We need the rod that carries the thumb's push down through a pipette's handle and also turns its volume screw. Heights are from the rod's lower end, at rest.

- The lower end, 3 mm across, pushes a dished pushrod and passes a 3.3 mm hole.
- A stop flange, 2.5 mm thick with a 3.175 mm bore, sits with its lower face at 32 mm. It must not move under 40 N from below or 10 N from above.
- The volume screw and a sleeve drive or follow the rod's rotation through hexagonal bores, 3.56 mm across flats, at 34.5 to 44.5 mm and 97 to 107 mm. The torque is about 30 N mm.
- A cap with a 4.6 mm hole stands at 117 to 118.5 mm.
- The polypropylene knob's 2.92 mm bore covers 134 to 139.5 mm.

The rod slides down 15 mm through all of these except flange and knob. It is steamed at 121 °C. 5,000 a year.

The rod must slide and still turn its neighbours, so I start from hexagon bar, 3.5 mm across flats. That leaves 0.06 mm of play in the bores, and the flats need no milling. Free-cutting 303 stainless bears the steam and turns cleanly. The bar is sawn to 139.5 mm and both ends are turned round to 3 mm.

The hexagon runs from 34.5 to 117.5 mm. With the rod fully down its top is at 102.5 mm, so 5.5 mm still engages the sleeve.

Just below the hexagon a seat of 3.21 mm gives the flange 0.035 mm of press, with a short taper to start it. The hexagon's end backs the flange against the thumb: 40 N on about 2.5 mm² is 16 MPa. The press alone carries the 10 N from above. At the top, 3 mm in the knob's 2.92 mm bore makes a 0.08 mm press. Steam slackens that grip in polypropylene, so a straight knurl on the top 5 mm carries the torque. At about 3.2 mm over its crests it still passes the hexagonal bores. Both ends are chamfered 0.3 mm.

The part in build123d (millimetres):

```python
"""Plunger rod, drawn upright with its lower end at z = 0.
SEAT, ROD_END, HEX_TOP and ROD_TOP are heights from the handle's foot, 11 mm above that end."""

from functools import cache
from build123d import *

LEAD = 1.25
STROKE = 10 * LEAD
SEAT = 8.5
FLANGE_T = 2.5
ROD_D, ROD_AF, ROD_END, HEX_TOP, ROD_TOP = 3, 3.5, -11, 106.5, 128.5  # hexagon and ends
FLANGE_FIT = 3.21


def turned(*points):
    """A body of revolution about z from (radius, height) corners."""
    with BuildPart() as body:
        with BuildSketch(Plane.XZ):
            Polygon(*points, align=None)
        revolve(axis=Axis.Z)
    return body.part


@cache
def make_plunger_rod():  # drawn plain; its top is knurled for the knob
    r, seat, hexagon, top = ROD_D / 2, SEAT + STROKE - ROD_END, HEX_TOP - ROD_END, ROD_TOP - ROD_END
    fit = FLANGE_FIT / 2
    with BuildPart() as rod:
        with BuildSketch():
            RegularPolygon(ROD_AF / 2, 6, major_radius=False)
        extrude(amount=top)
        add(turned((0, 0), (r - 0.3, 0), (r, 0.3), (r, seat - 0.4), (fit, seat), (fit, seat + FLANGE_T), (ROD_AF, seat + FLANGE_T),
                   (ROD_AF, hexagon), (r, hexagon), (r, top - 0.3), (r - 0.3, top), (0, top)), mode=Mode.INTERSECT)
    return rod.part


result = make_plunger_rod()
```
